A grill basket has two round leaves, clamped by an oblong ring that slides along their handles. This part is the lower leaf's handle, and it must also act as the clamp's spring. 100,000 a year.

The datum is the disc's centre, with x negative toward the hand. The handle is welded under a hoop of 2.5 mm wire, 133.25 mm in centre-line radius, at y = ±14 on both sides of the disc. It should stiffen the whole leaf.

The upper handle's legs run 8.5 mm above, centre to centre. From x = -263.5 they are 5 mm thick and lie at about y = ±15. This handle must locate itself sideways between them.

The ring clamps at x = -143. When it is parked, its lower bar begins at x = -279.5 and must clear this handle. It pulls with about 10 N when empty and 26 N on thick food, whose pressure centres on x = ±55. Expect flame and fat.

One hairpin does all three jobs: spine, spring and locator. It is 3.5 mm hard-drawn C9D wire with a yield of 550 MPa, shaped on a wire bender and chromed with its leaf.

The legs cross the whole disc and end 2 mm past the far weld. With 26 N at the ring and the food 88 mm further in, the bending moment is 2.3 N·m. Over two legs with 8.4 mm³ between them, that is about 270 MPa.

The legs stay flat and parallel as far as x = -150, then rise slightly. At the end a round nose turns up 20 degrees. Its tip comes almost level with the upper legs and sits between them, which keeps the leaves in line. The same slope leads the ring on.

The tip stops at x = -277, 2.5 mm short of the parked ring.

The shape drawn is the clamped one. The bender sets the neck 4 degrees further, and that is the spring.

The model, in CadQuery:

```python
"""Short handle."""

from math import atan2, cos, radians, sin, sqrt, tan
import cadquery as cq

DISC_D = 270  # over the ends of the wires
HANDLE_WIRE = 3.5
DEBURR = 0.2  # chamfer on cut wire ends
LEG_Y = 14
NECK_X = -150  # the legs are parallel and flat as far as here
BEND_R = 16
SHORT_TIP_X = -277
SHORT_RISE = 3  # from the neck to the nose
NOSE_ANGLE, NOSE_RUN = 20, 6  # turned up: also the lock ring's lead-in


def reach(offset):
    """The x at which a leg so far to the side ends, to the nearest half millimetre."""
    return round(2 * sqrt((DISC_D / 2) ** 2 - offset**2)) / 2


LEG_END_X = reach(LEG_Y)

d = HANDLE_WIRE
nose = cq.Vector(-cos(radians(NOSE_ANGLE)), 0, sin(radians(NOSE_ANGLE)))
loop = cq.Vector(SHORT_TIP_X + d / 2 - LEG_Y * nose.x, LEG_Y, SHORT_RISE)
knee = loop - nose * NOSE_RUN

# the leg climbs gently from the neck to the knee, with a bend at each
climb = atan2(knee.z, NECK_X - knee.x)
slope = cq.Vector(-cos(climb), 0, sin(climb))
neck_trim = BEND_R * tan(climb / 2)
knee_trim = BEND_R * tan((radians(NOSE_ANGLE) - climb) / 2)
neck_end = cq.Vector(NECK_X, LEG_Y, 0) + slope * neck_trim
knee_start = knee - slope * knee_trim
knee_end = knee + nose * knee_trim

path = (
    cq.Workplane("XZ", origin=(0, LEG_Y, 0))
    .moveTo(LEG_END_X, 0)
    .lineTo(NECK_X + neck_trim, 0)
    .tangentArcPoint((neck_end.x, neck_end.z), relative=False)
    .lineTo(knee_start.x, knee_start.z)
    .tangentArcPoint((knee_end.x, knee_end.z), relative=False)
    .lineTo(loop.x, loop.z)
)

leg = (
    cq.Workplane("YZ", origin=(LEG_END_X, LEG_Y, 0))
    .circle(d / 2)
    .sweep(path)
    .faces(">X")
    .edges()
    .chamfer(DEBURR)
)

# half a turn from one leg to the other, in the plane of the nose
bow = (
    cq.Workplane(cq.Plane(origin=loop, xDir=(0, 1, 0), normal=nose))
    .circle(d / 2)
    .revolve(180, (-LEG_Y, 0, 0), (-LEG_Y, -1, 0))
)

result = bow.union(leg).union(leg.mirror("XZ"))
```
